A 4 mm solar connector pin has to make good contact inside a plain brass socket; this part provides the spring. Depths are from the socket's front end.

- Socket: recess 4.55 across, from 0.4 to 7.9 deep. Its front rim is rolled in to 4.2 after this part is inserted.
- Pin: 4.0 across, tip radius 0.7, entering 4.8 deep. Its full diameter should wipe at least 1 mm past the contact points.
- Current: 20 A continuous, 30 A at most, shared among many points.
- Pin's sliding force about 10 N, with friction near 0.4.
- Outdoors, hot; contact force must last.
- 200,000 a year.

Only 0.27 mm lies between pin and recess, so the spring has to be thin and move very little. Twelve louvres, 0.8 mm wide and 0.15 thick, arch inwards from a split ring. Their crowns leave 3.75 mm free, and the pin presses each out by 0.13.

A louvre bears on the wall at both ends. That makes it stiff enough for about 2 N, and it lets current in from both sides. Twelve at 2 N with friction of 0.4 give the 10 N slide. The bending stress is about 2.05 N·mm / 0.003 mm³ = 680 MPa, which calls for hard beryllium copper.

The crowns sit 2.2 mm deep, so the pin's full diameter wipes 1.9 mm past them. The ring goes in first, to the bottom of the recess.

The band is stamped as a flat comb and closed over a mandrel. The ring is made of flats, so that each louvre stands on a straight edge, and its seam stays open.

CAD program (build123d, mm):

```python
"""Spring band. The ring stands on z = 0, the bottom of the recess, 7.9 deep. Drawn free: the pin enters from +z and presses each crown out by 0.13, with 2 N."""

from math import radians, sin, tan
from build123d import *

recess_d = 4.55
band_t, band_ring_l = 0.15, 1.2
louvres, louvre_w = 12, 0.8
louvre_up, louvre_down, louvre_bend_r = 4.3, 1.4, 2
louvre_rise, louvre_fall = 2.6, 8
band_bend_r = recess_d / 2 - band_t - louvre_w / 2 / sin(radians(180 / louvres))
band_r = louvre_w / 2 / tan(radians(180 / louvres)) + band_bend_r

bend_r = louvre_bend_r + band_t / 2
with BuildPart() as louvre:
    with BuildLine(Plane.XZ) as middle:
        knee = JernArc((band_r + band_t / 2, band_ring_l), (0, 1), bend_r, louvre_rise)
        ramp = PolarLine(knee @ 1, louvre_up, 90 + louvre_rise)
        crown = JernArc(ramp @ 1, ramp % 1, bend_r, -louvre_rise - louvre_fall)
        PolarLine(crown @ 1, louvre_down, 90 - louvre_fall)
    with BuildSketch(Plane.XY.offset(band_ring_l)), Locations((band_r + band_t / 2, 0)):
        Rectangle(band_t, louvre_w)
    sweep(path=middle.wire())
with BuildPart() as band:
    with BuildSketch():
        core = RegularPolygon(band_r - band_bend_r, louvres, major_radius=False, rotation=180 / louvres, mode=Mode.PRIVATE)
        offset(core, band_bend_r + band_t, mode=Mode.ADD)
        offset(core, band_bend_r, mode=Mode.SUBTRACT)
        with Locations((band_r - band_bend_r, -louvre_w / 2)):
            Polygon((0, 0), (2, -2 * tan(radians(360 / louvres))), (2, 0), align=None, mode=Mode.SUBTRACT)
    extrude(amount=band_ring_l)
    with PolarLocations(0, louvres):
        add(louvre.part)

result = band.part
```
